This shaft joins a submerged motor to the impeller beneath it, upright, at 3,000 rpm with 1.25 N·m and 1.8 N·m at peak. Heights are from the lower bearing's lower face, up positive, in mm:

- bearing 6001 (12 bore): 0 to 8
- rotor, 40 bore: 17 to 35, bonded
- bearing 608 (8 bore): 44 to 51
- lip seal for a 12 shaft: −7.5 to −0.5
- face seal for a 12 shaft: −29 to −16
- drive pin, 3 × 20: −32
- impeller: bore 12.3, stepping down to 8.4 at −42; hub ends at −47, then a washer of 1.6 and an M8 lock nut 9.2 high

The lower bearing goes on from below, over the seals' places. The lower end runs in chlorinated, gritty water. 30 a year.

Bearings, seals and rotor fix most diameters; torque doesn't. At 1.8 N·m the 11.95 mm section sees only about 5 MPa in torsion. I choose 316 for the wet end and turn the shaft from both ends in one piece.

The lower bearing must slide past the seals' lands and still sit tight. The lands are therefore 11.95 mm, and a short taper leads up to 12.01 mm on the bearing's own seat. A 16 mm collar stops that bearing. A 44 mm collar stops the rotor, whose seat is 39.97 mm, leaving a thin gap for retaining compound. The upper seat is 8.006 mm, above an 11.5 mm shoulder.

At −42 the shaft steps down to 8 mm for the thread, and this shoulder takes the nut's clamping force. A 6.2 mm groove there gives the thread a run-out. The shaft ends at −61, about 3 mm past the nut. The pin's hole is reamed in the full section, so the thread carries no torque.

The model, in build123d:

```python
"""Pump shaft, upright along z. The lower bearing's lower face, from which the brief's heights count, lies at z = 133."""

from build123d import *

AFT = (1, 0, 0)
IMPELLER_SEAT = 86
IMPELLER_SHOULDER = 91
IMPELLER_PIN_Z = 101
STATOR_Z = (150, 168)
PUMP_BEARINGS_Z = (133, 177)


def at(x, y, z, way=(0, 0, 1), across=None):
    """A place whose z axis points the given way."""
    return Location(Plane((x, y, z), x_dir=across or ((0, 0, 1) if abs(way[0]) > 0.9 else (1, 0, 0)), z_dir=way))


def cross_hole(place, d, length):
    with Locations(place):
        Cylinder(d / 2, length, mode=Mode.SUBTRACT)


def steps(z, *stages, edge=0.5, inside=False):
    """A stepped profile as (z, diameter), from stages (diameter, end) or (diameter, diameter at the end, end), with each outer corner chamfered."""
    sign, points = -1 if inside else 1, []
    for k, stage in enumerate(stages):
        d0, d1, end = stage[0], stage[-2], stage[-1]
        cut = [k == 0 or sign * (d0 - stages[k - 1][-2]) > 2.5 * edge, k == len(stages) - 1 or sign * (d1 - stages[k + 1][0]) > 2.5 * edge]
        cut = [c and d0 == d1 and d0 > 0 and edge > 0 for c in cut]
        points += [(z, d0 - sign * 2 * edge), (z + edge, d0)] if cut[0] else [(z, d0)]
        points += [(end - edge, d1), (end, d1 - sign * 2 * edge)] if cut[1] else [(end, d1)]
        z = end
    return [p for k, p in enumerate(points) if k == 0 or p != points[k - 1]]


def turned(outside, bore=(), grooves=()):
    """A round piece about z. A third number in a point is the radius of the arc that ends there; a groove is (from, to, diameter)."""
    inner = list(bore) or [(outside[0][0], 0), (outside[-1][0], 0)]
    loop = list(outside) + inner[::-1] + [outside[0]]
    with BuildPart() as piece:
        with BuildSketch(Plane.XZ):
            with BuildLine():
                for a, b in zip(loop, loop[1:]):
                    if len(b) > 2:
                        RadiusArc((a[1] / 2, a[0]), (b[1] / 2, b[0]), -b[2])
                    elif a[:2] != b[:2]:
                        Line((a[1] / 2, a[0]), (b[1] / 2, b[0]))
            make_face()
            for z0, z1, d in grooves:
                with Locations((d / 2, z0)):
                    Rectangle(10, z1 - z0, align=Align.MIN, mode=Mode.SUBTRACT)
        revolve(axis=Axis.Z)
    return piece.part


PUMP_LAND = 11.95  # the bearing slides over the seals' lands, and is tight on its own seat only
PUMP_SHAFT = dict(outside=steps(IMPELLER_SEAT - 14, (8, IMPELLER_SHOULDER), (PUMP_LAND, PUMP_BEARINGS_Z[0] - 0.5), (PUMP_LAND, 12.01, PUMP_BEARINGS_Z[0] + 0.5), (12.01, PUMP_BEARINGS_Z[0] + 8),
                                (16, STATOR_Z[0] - 2), (44, STATOR_Z[0]), (39.97, STATOR_Z[1]), (11.5, PUMP_BEARINGS_Z[1]), (8.006, PUMP_BEARINGS_Z[1] + 7)),
                  grooves=[(IMPELLER_SHOULDER - 2.5, IMPELLER_SHOULDER, 6.2)])

with BuildPart() as shaft:
    add(turned(**PUMP_SHAFT))
    cross_hole(at(0, 0, IMPELLER_PIN_Z, AFT), 3, 20)

result = shaft.part
```
